On the lower deck of a small robot, this part guides a sliding battery holder and helps to carry the swivel of the tail wheel.

Datum: the holder's front end and centre line, and the deck's top. Left is positive.
- Holder: 30 mm wide, 58 long, lower edges rounded to 6 mm, underside 8.2 up. It slides out to the rear.
- Catch: a spring strip 7 mm wide, centred 3 mm to the right, underside 5.5 up. A 2.2 mm tapping screw holds it 14 mm back. Behind 22 mm it dips almost to the deck.
- Swivel bush: knurled to 5.06 mm, 7.2 left and 52 back, pressed up through the deck, top at 6.2. A 4.5 mm clip slides in over it from the rear.
- Stop pin: 3 mm, 7.2 left and 42.5 back, top at 5.2.
- Tail load: 410 N mm on the bush.
- Motors leave 32.6 mm of width.

The deck alone is too thin to hold the bush upright against 410 N mm, so this part adds height around it. Pine strip, 31.5 × 11 mm and cut to the holder's 58 mm, is cheap, glues well to a wooden deck and mills easily.

The top is a trough with a flat floor 23.4 mm wide at 8.2 mm, and flanks that rise at 45°. The holder's rounded edges ride between them with about 0.15 mm of play, so it is guided without tall side walls.

A slot 7.6 mm wide, its floor at 5.5 mm, takes the catch strip. From about 20 mm back it goes right through, to let the strip dip. A 6 mm pocket, its floor at 5.2 mm, is open to the rear so the clip can slide in. The bush stands 1 mm above that floor, which keeps the clip clear of the wood.

The 5 mm bush hole and 2.9 mm pin hole continue those in the deck, so the two pressed parts also dowel the bed in place.

The part in build123d (millimetres):

```python
"""Battery bed."""

from build123d import *

PLY = 3
DECK_Z = 10
POST_H = 40
WOOD_PILOT_D = 1.7
FLOOR_Z = DECK_Z + PLY
TOP_Z = FLOOR_Z + POST_H
PIVOT_Y = 82
BUSH_SEAT_D = 5
BUSH_L = 9.2
BUSH_PROUD = 1  # over the floor of the clip's pocket; ply, glue line and milled bed together take up 0.8 of it at most
STOP_HOLE_D = 2.9
STOP_AHEAD = 9.5
BUSH_TOP = DECK_Z + BUSH_L
POCKET_FLOOR = BUSH_TOP - BUSH_PROUD
STOP_Y = PIVOT_Y - STOP_AHEAD
HOLDER_H = 31
HOLDER_L = 58
HOLDER_X = -7.2
HOLDER_Y = 30
HEADROOM = 0.8
HOLDER_Z = TOP_Z - HEADROOM - HOLDER_H / 2
BED_W, BED_T, TROUGH_W, BED_CORNER_R = 31.5, 11, 23.4, 2.5
CLIP_POCKET_W = 6
TROUGH_Z = HOLDER_Z - HOLDER_H / 2 - FLOOR_Z
BED_PIVOT, BED_STOP = (-HOLDER_X, PIVOT_Y - HOLDER_Y), (-HOLDER_X, STOP_Y - HOLDER_Y)
CATCH_W = 7
CATCH_PLAY = 0.3
CATCH_X, CATCH_Z, CATCH_SCREW_Y, CATCH_ROOT = -3, 5.5, 14, 22
CATCH_SLOT_W = CATCH_W + 2 * CATCH_PLAY

flank, open_end = BED_T - TROUGH_Z, (Align.CENTER, Align.MIN)
with BuildPart() as bed:
    # The holder's rounded corners ride between the trough's sloping flanks
    with BuildSketch(Plane.XZ):
        Rectangle(BED_W, BED_T, align=open_end)
        Polygon((-TROUGH_W / 2, TROUGH_Z), (TROUGH_W / 2, TROUGH_Z), (TROUGH_W / 2 + flank, BED_T), (-TROUGH_W / 2 - flank, BED_T), align=None, mode=Mode.SUBTRACT)
        with Locations((CATCH_X, CATCH_Z)):
            Rectangle(CATCH_SLOT_W, BED_T, align=open_end, mode=Mode.SUBTRACT)
    extrude(amount=-HOLDER_L)
    # Room for the catch to dip, and for the pivot's clip to slide in from the rear
    for x, y, width, floor in ((CATCH_X, CATCH_ROOT, CATCH_SLOT_W, 0), (*BED_STOP, CLIP_POCKET_W, POCKET_FLOOR - FLOOR_Z)):
        with BuildSketch(Plane.XY.offset(floor)):
            with Locations((x, y - BED_CORNER_R)):
                RectangleRounded(width, HOLDER_L, BED_CORNER_R, align=open_end)
        extrude(amount=BED_T, mode=Mode.SUBTRACT)
    for place, d in ((BED_PIVOT, BUSH_SEAT_D), (BED_STOP, STOP_HOLE_D), ((CATCH_X, CATCH_SCREW_Y), WOOD_PILOT_D)):
        with Locations(place):
            Hole(d / 2)

result = bed.part
```
